The valve box on a cutting robot's arm is closed by this lid, which a fitter removes to reach the valves. The box is 260 x 230 mm outside. Counted from its centre, M4 threads lie at x = ±122 and y = ±107 mm in the corners, and at the middle of each side between them. A soft foam frame 14.5 mm wide lies under the lid's edge and has to be pressed from 3 to 2 mm all round for IP54. Spatter and dust fall on the lid, and the arm tips it every way. Output is 150 robots a year.

What the lid must not do is bow between its screws, because the foam would leak where it is pressed least. It has a screw in each corner and one in the middle of each side, so the longest span is 122 mm. Without the middle screws that span would be 244 mm, and an edge bows with the fourth power of its span: sixteen times as much.

With the spans short, a flat 2 mm sheet of DC01 is stiff enough, and no edges need folding. It is laser-cut to 260 x 230 mm, flush with the box, with 2 mm corners, and powder-coated against the dust and spray. The eight holes are 4.5 mm, which gives M4 screws a quarter of a millimetre all round to find their threads.

The foam alone can't stop the lid at 2 mm: a tightened M4 screw pulls far harder than soft foam pushes back, and would crush it. So the lid is fitted with a loose steel sleeve round each screw, 2 mm long, 4.5 mm inside and 7 mm outside, and the screws are tightened until lid, sleeve and box meet. The foam's designer is asked for eight 6 mm holes in line with the lid's: they stretch over the sleeves and grip them, so that none drops among the valves when the lid comes off. Beside each sleeve 4.5 mm of foam is left toward the outside and 3 mm toward the inside.

CAD program (CadQuery, mm):

```python
"""Box lid. X and Y start at the box's centre; Z starts at the axis of the arm's elbow, so the lid's underside is at z = 414."""

import cadquery as cq

CLEAR = {3: 3.4, 4: 4.5, 5: 5.5, 6: 6.6, 8: 9, 10: 11, 16: 18}
FOAM_GAP = 2  # set by a loose steel sleeve round each screw
CRADLE_Z = 238
CRADLE_THICK = 4
BOX_X = 260
BOX_Y = 230
BOX_HIGH = 170
BOX_LID = 2
BOX_SCREWS_IN = 8

BOX_Z = (CRADLE_Z + CRADLE_THICK, CRADLE_Z + CRADLE_THICK + BOX_HIGH)
BOX_LID_SPOTS = [(i * (BOX_X / 2 - BOX_SCREWS_IN), j * (BOX_Y / 2 - BOX_SCREWS_IN)) for i in (-1, 0, 1) for j in (-1, 0, 1) if i or j]


def make_box_lid():
    return (
        cq.Workplane("XY", origin=(0, 0, BOX_Z[1] + FOAM_GAP))
        .rect(BOX_X, BOX_Y)
        .extrude(BOX_LID)
        .edges("|Z")
        .fillet(2)
        .faces(">Z")
        .workplane(origin=(0, 0, 0))
        .pushPoints(BOX_LID_SPOTS)
        .hole(CLEAR[4])
    )


result = make_box_lid()
```
